Two of these booms carry the lift rotors of a survey drone, one rotor at each end. Datum: the boom's middle, x along it, z up.

- Rotor axes at x = ±494. Their clamps, bored 20 mm, grip the last 30 mm of the boom, from 464 back to 434 mm.
- A 3 mm dowel crosses the boom at x = ±447, its outboard end 4° low. It sets the rotor's lean.
- Wing clamps, also bored 20 mm, at x = +70 and −152.
- Six leads of 2 to 3 mm enter from above at x = 0, through a hollow locating spigot, 12.8 mm outside and 10.7 mm inside; three run to each end.
- A metal sleeve, 90 mm long and 25 mm outside, will be bonded over the middle.
- Load: up to 66 N upward at each rotor.
- One design for left and right; black; 200 a year.

The clamps fix the outside at 20 mm, so wall and material are what remain. The front rotor bends the tube at its wing clamp with 66 × 0.424 = 28 N m. A 2 mm wall in 6061-T6 has a section modulus of 464 mm³, which gives 60 MPa against 240 MPa. The 16 mm bore passes three leads easily.

Stock tube is sawn to 928 mm. One jig then drills the 13 mm lead hole and reams both dowel holes to 3.03 mm, so the two rotors' lean agrees. It is anodised black, with the reamed holes masked.

The lead hole is the weak section. With both rotors at full thrust it sees 26 N m, about 135 MPa before the peak at the hole's edge, which could pass yield. The sleeve is there to share that load.

The hole lies exactly in the middle and the dowels are placed alike from both ends, so a left boom turned round is a right one.

The model, in OpenSCAD:

```openscad
// Boom, drawn as the left one. x starts at its rear end, so the brief's x = 0 lies at x = 464 here; y points outboard, z up.

$fn = 96;

REAMED = 0.03;  // over its pin, in a hole that is reamed in a jig
DROOP = 2;
ROOT_CHORD = 276;
DUCT_X = 212;
BOOM_D = 20;
BOOM_WALL = 2;
BOOM_WIRE_HOLE = 13;
POD_PIN_X = 47;
POD_PIN_D = 3;
ROTOR_FRONT_X = 430;
ROTOR_REAR_X = -558;
ROTOR_CANT = 6;  // the rotors lean outward
POD_BOOM_X = 30;
BOOM_LENGTH = ROTOR_FRONT_X - ROTOR_REAR_X - 2 * POD_BOOM_X;
BOOM_HOLE_AT = DUCT_X - ROOT_CHORD - ROTOR_REAR_X - POD_BOOM_X;  // from the rear end
BOOM_PINS = [POD_PIN_X - POD_BOOM_X, BOOM_LENGTH - POD_PIN_X + POD_BOOM_X];

module boom() {
    difference() {
        rotate([90, 0, 90])
            linear_extrude(BOOM_LENGTH)
                difference() {
                    circle(BOOM_D / 2);
                    circle(BOOM_D / 2 - BOOM_WALL);
                }
        translate([BOOM_HOLE_AT, 0, 0])
            cylinder(d = BOOM_WIRE_HOLE, h = BOOM_D);
        for (x = BOOM_PINS)
            translate([x, 0, 0])
                rotate([DROOP - ROTOR_CANT - 90, 0, 0])
                    cylinder(d = POD_PIN_D + REAMED, h = 2 * BOOM_D, center = true);
    }
}

boom();
```
